A steel guide keeps the foot of a sliding door in line by running in an aluminium groove. It needs a quiet, slippery cap on its tip. Datum: the tip's upper end.

The tip is a flat strip, 32 wide and 2.5 thick, pointing up, with an eye 9 wide and 3 high, centred 5.5 below the end. The groove is 7 wide. Its roof is 5 above the datum and its mouth 10 below, and the tip may be set 2 higher or lower. The cap should have about 1 mm of play across the groove, and must find its way in from below.

It is pushed on by hand without tools or glue, and must stay on when the guide is pulled out of the groove. The sideways load is 110 N, and the cap slides along the groove whenever the door moves. Four per wardrobe: 80,000 a year.

Sliding on aluminium without grease suggests acetal, which also bends enough for a snap. The cap is moulded, 38 × 6 mm with round ends, so it has 1 mm of play in the groove. The roof is 2 mm thick: with the tip set 2 mm high, 1 mm is left above it. A 1 mm chamfer leads it in.

The pocket is 0.2 mm wider than the strip is thick and leaves side walls of about 1.6 mm. One wall stays closed. In the other a slit frees a tongue 11 mm long, with a barb 5 mm wide and 0.6 mm high at its end. The barb's underside is sloped, so the strip pushes it aside; its flat top then catches in the eye. The flat strip pushes the barb's whole width 0.5 mm aside, even its near edge, 6 mm from the tongue's root: 1.5 × 1.6 × 0.5 / 6² = 3.3% strain. Acetal bears about 5% in a snap that is made once.

An opening in roof and wall above the barb lets the mould form that flat top with a straight pull, without a slide.

CAD program (CadQuery, mm):

```python
"""Guide cap. Snaps on the guide's tip, which ends at z = 0. Its closed rear wall runs in the rail."""

import math

import cadquery as cq

DRAFT, EDGE_R = 1, 0.5
GUIDE_W = 32
GUIDE_T = 2.5
CAP_L, CAP_W, CAP_H, CAP_ROOF, CAP_PLAY, CAP_LEAD = 38, 6, 11, 2, 0.2, 1
EYE_H = 3
EYE_Z = -5.5
BARB_W = 5
BARB_H = 0.6
TONGUE_L, TONGUE_SLIT = 11, 1.2  # the barb stands on a tongue of the cap's front wall


def make_cap_window():
    """The opening in the cap's roof and front wall, and the slit under it, that free the tongue."""
    left, bottom = -BARB_W / 2 - TONGUE_SLIT, EYE_Z + EYE_H / 2 - CAP_PLAY
    length = TONGUE_SLIT + TONGUE_L
    spread = 2 * CAP_H * math.tan(math.radians(DRAFT))
    window = (
        cq.Workplane("XY", origin=(left + length / 2, -CAP_W / 2, bottom))
        .rect(length, CAP_W)
        .workplane(offset=CAP_H)
        .rect(length + spread, CAP_W + spread)
        .loft(ruled=True)
    )
    slit = (
        cq.Workplane("XY", origin=(left + TONGUE_SLIT / 2, -CAP_W / 2, bottom))
        .rect(TONGUE_SLIT, CAP_W)
        .workplane(offset=-CAP_H)
        .rect(TONGUE_SLIT - spread, CAP_W - spread)
        .loft(ruled=True)
    )
    return window.union(slit)


wall, catch = (GUIDE_T + CAP_PLAY) / 2, EYE_Z + EYE_H / 2 - CAP_PLAY
pocket_l, pocket_w = GUIDE_W + 2 * CAP_PLAY, 2 * wall
pocket_spread = 2 * CAP_H * math.tan(math.radians(DRAFT / 2))

pocket = (
    cq.Workplane("XY")
    .rect(pocket_l, pocket_w)
    .workplane(offset=-CAP_H)
    .rect(pocket_l + pocket_spread, pocket_w + pocket_spread)
    .loft(ruled=True)
)
barb = (
    cq.Workplane("YZ")
    .polyline([
        (-wall - CAP_PLAY, catch),
        (-wall - CAP_PLAY, EYE_Z - EYE_H / 2),
        (BARB_H - wall, catch - EDGE_R),
        (BARB_H - wall, catch),
    ])
    .close()
    .extrude(BARB_W / 2, both=True)
)
cap = (
    cq.Workplane("XY")
    .workplane(offset=CAP_ROOF - CAP_H)
    .slot2D(CAP_L, CAP_W)
    .extrude(CAP_H, taper=DRAFT / 2)
    .faces(">Z")
    .edges()
    .chamfer(CAP_LEAD)
    .cut(pocket)
    .union(barb)
    .cut(make_cap_window())
)

result = cap
```
